In a robot vacuum, filtered air flows to the fan through a shallow channel that is open on top. The channel needs an airtight lid.

- Datum: the fan's axis at (0, 0), in plan.
- The channel's upright wall is ABS. At its top it is 1.7 mm thick, and its outer edge is the band round three circles: (0, 0) radius 18.85, (−69.3, 30) radius 2.85 and (−69.3, −9) radius 2.85.
- The channel is 8.4 mm deep and must keep nearly all of that for the air.
- The robot's top shell lies 3.3 mm above the wall.
- Suction of 13 kPa pulls the lid inwards.
- The joint stays closed for life.
- Dry, filtered air. 60,000 a year.

The joint is permanent and the wall is ABS, so an ABS lid can be welded on and needs no gasket or screws.

I make it a flat plate 1.8 mm thick that follows the wall's outline with a 0.15 mm overhang. It leaves 1.5 mm below the top shell. Taken as a strip about 40 mm wide, the plate carries 0.013 × 40² / 8 = 2.6 N·mm per mm under suction. That is about 5 MPa, far below what ABS bears, so ribs aren't needed and the airway stays smooth.

A tongue 1.2 mm wide runs round the underside and drops 1.2 mm inside the wall with 0.15 mm of play. It centres the lid for welding and takes little of the 8.4 mm depth.

The weld is ultrasonic. Flat on flat, the joint can't be relied on to be airtight, so the underside has a pointed ridge that starts the melt. It is 0.4 mm high and 0.5 mm wide at its foot, and runs all round, 1 mm in from the lid's edge, so that it stands on the middle of the wall. It melts away in the joint. The model shows the lid as it is moulded, so at its place in the robot the ridge overlaps the wall by the 0.4 mm that melts.

Plate, tongue and ridge draw in one direction, so a plain two-plate mould is enough.

The model, in OpenSCAD:

```openscad
// Inlet cover, as it lies in the robot: the fan's axis is at (6, -66), z points up, and the wall's top is at z = 76.2.

$fn = 192;

THIN = 1.8;
FAN_AT = [6, -66];
DUCT_Z = [51, 66, 76.2];
PLENUM = [-66.3, -46, -78, -33];

top = DUCT_Z[2];
eps = 0.01;

// centre and radius of the circles that the outline goes round
ROUNDS = [
    [[PLENUM[0] + 3, PLENUM[3] - 3], 3],
    [[PLENUM[0] + 3, PLENUM[2] + 3], 3],
    [FAN_AT, 19]
];

function lean(h) = h * tan(30);

module inlet_outline(grow = 0) {
    hull()
        for (c = ROUNDS)
            translate(c[0]) circle(r = c[1] + grow);
}

// The outline as a solid from z0 to z1, grown by grow0 at its bottom and grow1 at its top.
module drafted_outline(z0, z1, grow0, grow1) {
    hull()
        for (c = ROUNDS)
            translate([c[0][0], c[0][1], z0])
                cylinder(h = z1 - z0, r1 = c[1] + grow0, r2 = c[1] + grow1);
}

module plate() {
    translate([0, 0, top])
        linear_extrude(THIN) inlet_outline();
}

module rim() {
    translate([0, 0, top - 1.2])
        linear_extrude(1.2 + eps)
            difference() {
                inlet_outline(-2);
                offset(delta = -3.2) inlet_outline();
            }
}

// the ridge that melts in the weld, over the middle of the wall
module ridge() {
    difference() {
        drafted_outline(top - 0.4, top + eps,
                        -0.75 - lean(0.4), -0.75 + lean(eps));
        drafted_outline(top - 0.4 - eps, top + 2 * eps,
                        -1.25 + lean(0.4 + eps), -1.25 - lean(2 * eps));
    }
}

union() {
    plate();
    rim();
    ridge();
}
```
